A small sliding cam holds each folding arm of a quadcopter open or shut. It turns with the arm and is pressed by a spring onto the fixed hinge spigot. Datum: hinge axis, z 0 at the cam's lower face, in mm.

- Spigot: moulded ABS, 9.8 outside, 4.5 bore. Its end face has a pair of opposite grooves for each click position, 1.3 deep and 12° wide at the bottom; each flank runs out 12° per mm of height.
- With the arm open, the cam rides 0.5 above full depth, on one flank: the grooves for this position lie 6° past square to the arm's two slots.
- Arm: bore 9.9, with two opposite slots 2.2 wide reaching 5.7 from the axis. Its roof is at z 4.9, and the cam rises 0.8 in use.
- A post of up to 4.1 diameter passes through the middle.
- Spring: 6.0 outside, 18 N, its lower end at z 1.3.
- It must hold against 0.025 N m from the motor and yield to a hand at about 0.2 N m.
- Greased, dry use. 200,000 a year.

The cam slides on ABS on every fold, so I choose acetal, which slides well on it, and injection mould it at 200,000 a year.

Two teeth match the grooves, 1.3 mm deep with the same helical flanks. They span radii of 3.2 to 4.7 mm, inside the spigot's ring. The flanks rise 4.8 mm per radian, so 18 N gives 18 x 4.8 = 86 N mm, or 0.086 N m, before friction. That is over three times the motor's torque; friction should bring it near the 0.2 N m wanted, to be tested.

Two ears, 2.0 mm wide and 11.2 mm over their tips, carry the torque into the arm. The 9.7 mm body guides the cam in its bore.

A height of 3.6 mm leaves 0.5 mm under the roof when the cam is fully raised, enough for the gate mark on its upper rim. A 6.2 mm pocket centres the spring on a 1.3 mm floor, and a 4.4 mm hole clears the post.

The part in FreeCAD (millimetres):

```python
"""Hinge cam."""

import math
import FreeCAD as App
import Part
from FreeCAD import Vector

DRAFT = 1.0
PIN_DRAFT = 0.6
PLAY, LEAD_IN = 0.1, 0.4
CAM_D = 9.7
CAM_EAR = 5.6
CAM_EAR_WIDTH = 2.0
CAM_HEIGHT = 3.6
CAM_FLOOR = 1.3
TOOTH, TOOTH_IN, TOOTH_OUT, TOOTH_TIP, RAMP = 1.3, 3.2, 4.7, 12, 12  # a helical flank runs RAMP degrees for each mm of height: 50 degrees steep
POST_D = 3.9
SPRING_D = 6.0


def slope(height, draft):
    """How far a drafted wall moves over a height."""
    return height * math.tan(math.radians(draft))


def oblong(width, length, inset, z):
    x, y = width / 2 - inset, length / 2 - inset
    return Part.makePolygon([Vector(-x, -y, z), Vector(x, -y, z), Vector(x, y, z), Vector(-x, y, z), Vector(-x, -y, z)])


def sector(r0, r1, angle, inset, z):
    """A part of a ring about the z axis, with its middle on +x."""
    arcs = []
    for r, way in ((r1 - inset, 1), (r0 + inset, -1)):
        half = way * (math.radians(angle / 2) - inset / r)
        arcs.append([Vector(r * math.cos(a), r * math.sin(a), z) for a in (-half, 0, half)])
    outer, inner = arcs
    return Part.Wire([
        Part.Arc(*outer).toShape(),
        Part.LineSegment(outer[-1], inner[0]).toShape(),
        Part.Arc(*inner).toShape(),
        Part.LineSegment(inner[-1], outer[0]).toShape(),
    ])


def helical(r0, r1, tip, ramp, z_tip, z_root):
    """A tooth or groove round the z axis, tip degrees wide at z_tip; each of its radial flanks runs out by ramp degrees a mm."""
    def face(z):
        half = math.radians(tip / 2 + ramp * abs(z - z_tip))
        points = [Vector(r, s * r * math.tan(half), z) for r, s in ((r0, -1), (r1, -1), (r1, 1), (r0, 1))]
        return Part.makePolygon(points + points[:1])
    return Part.makeLoft([face(z_tip), face(z_root)], True, True)


def make_hinge_cam():
    # The cam's round, and the two ears that make it turn with the arm.
    shoulder = CAM_HEIGHT - LEAD_IN
    inset = slope(shoulder, PIN_DRAFT)
    r = CAM_D / 2
    body = [
        Part.makeCone(r, r - inset, shoulder),
        Part.makeCone(r - inset, r - inset - LEAD_IN, LEAD_IN, Vector(0, 0, shoulder)),
    ]
    # the seams of the round lie inside an ear
    body = [s.rotated(Vector(0, 0, 0), Vector(0, 0, 1), 90) for s in body]
    foot, neck, top = [
        oblong(CAM_EAR_WIDTH, 2 * CAM_EAR, i, z)
        for i, z in ((0, 0), (inset, shoulder), (inset + LEAD_IN, CAM_HEIGHT))
    ]
    body += [Part.makeLoft([foot, neck], True, True), Part.makeLoft([neck, top], True, True)]

    # teeth
    ring = Part.makeLoft([
        sector(TOOTH_IN, TOOTH_OUT, 60, 0, PLAY),
        sector(TOOTH_IN, TOOTH_OUT, 60, slope(PLAY + TOOTH + 1, DRAFT), -TOOTH - 1),
    ], True, True)
    tooth = ring.common(helical(1.5, CAM_D, TOOTH_TIP, RAMP, -TOOTH, PLAY)).Solids[0]
    body += [tooth, tooth.rotated(Vector(0, 0, 0), Vector(0, 0, 1), 180)]

    cam = body[0].multiFuse(body[1:]).removeSplitter()

    # spring pocket and post hole
    r, height = (SPRING_D + 0.2) / 2, CAM_HEIGHT + 1 - CAM_FLOOR
    cam = cam.cut(Part.makeCone(r, r + slope(height, DRAFT), height, Vector(0, 0, CAM_FLOOR)))
    r, height = (POST_D + 0.5) / 2, CAM_HEIGHT + TOOTH + 1
    cam = cam.cut(Part.makeCone(r, r + slope(height, PIN_DRAFT), height, Vector(0, 0, -TOOTH - 1)))
    return cam.removeSplitter()


result = make_hinge_cam()
Part.show(result)
```
